A gas spring pushes with up to 56 kN inside a robot's lower arm and swings on two pins, one on each side. Design the outer one, which goes in from outside the arm. 400 a year.

All distances are from the spring's centre line, along the pin. A spherical roller bearing 22208, 40 mm bore, sits in the spring's barrel from 53 to 76 mm. Behind it the barrel has a closed pocket, 66 mm across, with its floor at 51. A lip seal for a 50 mm shaft follows, from 76 to 84. The arm's wall has a 50 mm bore from 87 to 106, and its machined outer face, at 106, has six M8 threads on a 68 mm circle. The barrel should keep 0.25 mm of end play towards this side. The two pins share the load equally. The bearing must be greased from outside while the robot stands in its cell, among spatter and dust.

Half of 56 kN is 28 kN on this pin, at the bearing's middle, 64.5 mm out. The pin is a short cantilever from the arm's wall. I step it: 39.98 mm across in the bearing, then 49.97 for both the seal's lip and the arm's bore, then a flange of 86 x 8 on the arm's face with six 9 mm holes.

The step lies at 76.25 mm, which leaves the 0.25 of end play. Bending there is 28 kN x 11.75 mm = 329 N m, or 52 MPa in the 40 mm part. At the wall it is about the same in the 50 mm part.

A 7 mm way runs through the middle from an M10 x 1 thread for the nipple. Grease comes out behind the bearing, passes through it and leaves under the seal.

The 50 mm part is pushed into the seal's lip from outside, and a lip for a 50 mm shaft needs a lead-in from about 46.5. A plain chamfer of 0.5 mm would start at 48.97 mm across, and could fold or cut the lip. So the step's edge has a smooth taper at 30 degrees to the axis, from 46.5 to 49.97 mm over 3 mm of length. It ends at 79.25, and the seal is fitted with its lip outward, so that the lip runs beyond it on the full diameter. The taper leaves the step's face at 76.25, and with it the end play.

The steel is 42CrMo4, bought hardened and tempered, so the pin is turned and ground with no heat treatment after. It is blackened.

The model, in CadQuery:

```python
"""Outer trunnion: the outer pin of the gas spring, which is called the balancer here.

z = 0 is the pin's inner end, 53.25 mm from the spring's centre line, and z runs outward to the flange.
BALANCER_X and OUTER_PIN_FACE are places along X in the arm's own coordinates.
"""

import cadquery as cq

LEAD_IN = 0.5
CLEAR = {3: 3.4, 4: 4.5, 5: 5.5, 6: 6.6, 8: 9, 10: 11, 12: 13.5, 16: 17.5, 20: 22}

BALANCER_X = 178
TRUNNION_BEARING = (40, 80, 23)
TRUNNION_SEAL = (50, 80, 8)
SEAL_LEAD_IN = (46.5, 3)  # the taper that opens the seal's lip: diameter at its start, and length
BEARING_HALF = 53  # from the balancer's axis to each trunnion bearing
OUTER_PIN_FACE = 284
PIN_FLANGE, PIN_CIRCLE = (86, 8), 68
PIN_FLOAT = 0.25  # the balancer's end play to each side, which takes up the widths of barrel, bearings, pins and arm
OUTER_PIN = [
    (TRUNNION_BEARING[0] - 0.02, TRUNNION_BEARING[2]),
    (TRUNNION_SEAL[0] - 0.03, OUTER_PIN_FACE - BALANCER_X - BEARING_HALF - TRUNNION_BEARING[2] - PIN_FLOAT),
    PIN_FLANGE,
]


def trunnion_holes(pin):
    """Screws, nipple and grease way; the grease comes out behind the bearing, and leaves under the seal's lip."""
    nipple, thread = 10, 1
    return (
        pin.faces(">Z").workplane(origin=(0, 0, 0))
        .polarArray(PIN_CIRCLE / 2, 30, 360, 6)
        .hole(CLEAR[8], PIN_FLANGE[1])
        .faces(">Z").workplane(origin=(0, 0, 0))
        .hole(nipple, 8)
        .faces(">Z").workplane(origin=(0, 0, 0))
        .hole(nipple - thread, 8 + 2 * thread)
        .faces(">Z").workplane(origin=(0, 0, 0))
        .hole(7)
    )


def make_outer_trunnion():
    """The seal's taper takes the place of the chamfer on the step's edge."""
    (bearing_d, step), (seal_d, seal_length), (flange_d, flange_length) = OUTER_PIN
    start, long = SEAL_LEAD_IN
    flange = step + seal_length
    top = flange + flange_length
    pin = (
        cq.Workplane("XZ")
        .polyline([
            (0, 0),
            (bearing_d / 2 - LEAD_IN, 0),
            (bearing_d / 2, LEAD_IN),
            (bearing_d / 2, step),
            (start / 2, step),
            (seal_d / 2, step + long),
            (seal_d / 2, flange),
            (flange_d / 2 - LEAD_IN, flange),
            (flange_d / 2, flange + LEAD_IN),
            (flange_d / 2, top - LEAD_IN),
            (flange_d / 2 - LEAD_IN, top),
            (0, top),
        ])
        .close()
        .revolve(360, (0, 0), (0, 1))
    )
    return trunnion_holes(pin)


result = make_outer_trunnion()
```
